A rover's battery, 90 × 70 × 101 mm and 0.75 kg, stands in a deep well with 4 mm of room beside it, and someone in the field must be able to lift it out with one finger. Heights count from the battery's underside: a foam collar, fixed to the well, grips the battery from 70 to 80 mm; the circuit boards round the well's mouth lie at 142 mm; and the closed lid is at 246 mm. Allow for a 30 N pull against the foam's grip, for bare terminals on top of the battery, and for four a year.

The gap beside the battery is too narrow for fingers, so something thin must go under it. A cloth ribbon, 0.5 mm thick, fits the gap and cannot short the terminals.

It runs down one side, under the 70 mm width and up the other. Both ends are free and reach 180 mm, about 38 mm above the boards, where they can be seen and caught. Each has a finger hole, whose middle is 16 mm below the tip. The holes meet over the middle of the battery, √(63² − 35²) = 52 mm above its top and 101 + 52 − 142 = 11 mm above the boards, and one finger through both lifts it all the way. With one end glued to the collar at 80 mm, the battery would rise half as far as the hand, and the lift would end when its underside is level with the fast end, still 142 − 80 = 62 mm below the boards. As neither end is glued, the ribbon comes out with the battery, and must lie under it again when it goes back.

The ribbon is 28 mm wide with a 20 mm finger hole near each end. That leaves 4 mm of cloth on each side and 6 mm above. In a 30 N pull each slanting end carries 15 × 63 / 52 = 18 N, which puts 18 / (2 × 4 × 0.5) = 4.5 MPa on the sides. The laser cuts ribbon and holes together and can seal the edges.

CAD program (FreeCAD, mm):

```python
"""Battery ribbon; z = 0 on its own underside, 0.5 mm below the battery's."""

import FreeCAD as App
import Part
from FreeCAD import Vector

SPINE_Z = -44
INNER = 28.575
FOOT_H = 19.05
BOX_FLOOR = 125.5
PLY = 4
PEDESTAL_T = 2.28
PEDESTAL_Z = SPINE_Z + INNER / 2 + FOOT_H
STANDOFF_L = 10
TRAY_Z = BOX_FLOOR + PLY
BOARD_Z = TRAY_Z + STANDOFF_L
BATTERY = (90, 70, 101)
FOAM_T = 8
FOAM_SQUEEZE = 2.5
BATTERY_Z = PEDESTAL_Z + PEDESTAL_T + FOAM_T - FOAM_SQUEEZE
RIBBON_W, RIBBON_T, RIBBON_TOP, FINGER_HOLE = 28, 0.5, BOARD_Z + 38, 20  # the holes meet over the battery, above the boards


def rounded_block(length, width, height, z, radius):
    """A block centred on the z axis, standing at z, its two long bottom edges along x rounded."""
    block = Part.makeBox(length, width, height, Vector(-length / 2, -width / 2, z))
    edges = [e for e in block.Edges
             if abs(e.CenterOfMass.z - z) < 1e-6 and abs(e.CenterOfMass.x) < 1e-6]
    return block.makeFillet(radius, edges)


def channel(length, width, t, leg, radius):
    """A U of sheet t thick, bent to an inside radius, whose underside lies at 0 and whose legs end at leg."""
    outside = rounded_block(length, width, leg, 0, radius + t)
    inside = rounded_block(length + 2, width - 2 * t, leg, t, radius)
    return outside.cut(inside)


RIBBON_LEG = RIBBON_TOP - BATTERY_Z + RIBBON_T

FINGER_DROP = FINGER_HOLE / 2 + 6

ribbon = channel(RIBBON_W, BATTERY[1] + 2 * RIBBON_T + 0.6, RIBBON_T, RIBBON_LEG, RIBBON_T)
finger_hole = Part.makeCylinder(FINGER_HOLE / 2, 2 * BATTERY[1],
                                Vector(0, -BATTERY[1], RIBBON_LEG - FINGER_DROP), Vector(0, 1, 0))
ribbon = ribbon.cut(finger_hole)  # through both ends

result = ribbon
Part.show(result)
```
